One plain bearing is to serve six places in a pool cleaner: four brush drives and two drive shafts, each where it passes through a side frame.

Requirements:
- Seat in the ABS frame: 13.15 mm bore, 6.5 mm deep. From its outer face a notch, 2.3 mm wide and 1.9 mm deep, runs out to 9.3 mm from the axis.
- Journal: acetal, 8.9 to 9.1 mm across because of mould taper.
- The rotating part outside must find a thrust face no more than 1.5 mm beyond the seat; around the brush drives there is a 22 mm recess.
- Up to 55 N radially on the shafts, 25 rpm; light load on the brushes, 50 rpm.
- The bearing must not turn in its seat, and goes in by hand.
- Always wet, no grease, sand possible.
- Volume: 360,000 a year.

Under water a nylon bush would swell onto its journal, so I choose HDPE, injection moulded. The worst pressure is 55/(9 × 7.8) = 0.8 MPa, which is modest at 25 rpm.

The bore is 9.3 mm, about 0.2 mm over the thickest part of the journal. Its inner end flares so that the journal finds its way in. The sleeve is 13 mm outside and 6.3 mm long: loose enough to push in by hand, and just short of the seat's depth.

A hand fit alone would let the bush creep round with the journal and wear the frame. A lug 2 mm wide under the flange drops into the notch and stops that.

The flange is 21 mm across and 1.5 mm thick. It fits the 22 mm recess and gives the turning part a broad thrust face. The mould parts at the flange.

The part in OpenSCAD (millimetres):

```openscad
// Coupling bush.

$fn = 96;

FRAME_Y = 123;
JOURNAL_D = 9;
SLEEVE_D = 13;
SLEEVE_Y = 129.5;
SLEEVE_FLANGE = 1.5;
SLEEVE_FLANGE_R = 10.5;
LUG_W = 2;
LUG_L = 1.6;
COUPLING_LUG = [SLEEVE_D / 2 - 1, 9];
eps = 0.01;

// A ring or hub about z through the (radius, z) corners.
module turned(points) {
    rotate_extrude() polygon(points);
}

// The lug under a bush's flange, on +x, sunk into the flange by eps.
module bush_lug(r0, r1) {
    translate([r0, -LUG_W / 2, -LUG_L])
        cube([r1 - r0, LUG_W, LUG_L + eps]);
}

// z = 0 under the flange.
module coupling_bush() {
    r = JOURNAL_D / 2 + 0.15;
    low = FRAME_Y + 0.2 - SLEEVE_Y;

    union() {
        turned([
            [r + 0.4, low],
            [SLEEVE_D / 2 - 0.4, low],
            [SLEEVE_D / 2 - 0.06, low + 0.5],
            [SLEEVE_D / 2, 0],
            [SLEEVE_FLANGE_R, 0],
            [SLEEVE_FLANGE_R, SLEEVE_FLANGE],
            [r, SLEEVE_FLANGE],
            [r + 0.07, low + 0.4]
        ]);
        bush_lug(COUPLING_LUG[0], COUPLING_LUG[1]);
    }
}

coupling_bush();
```
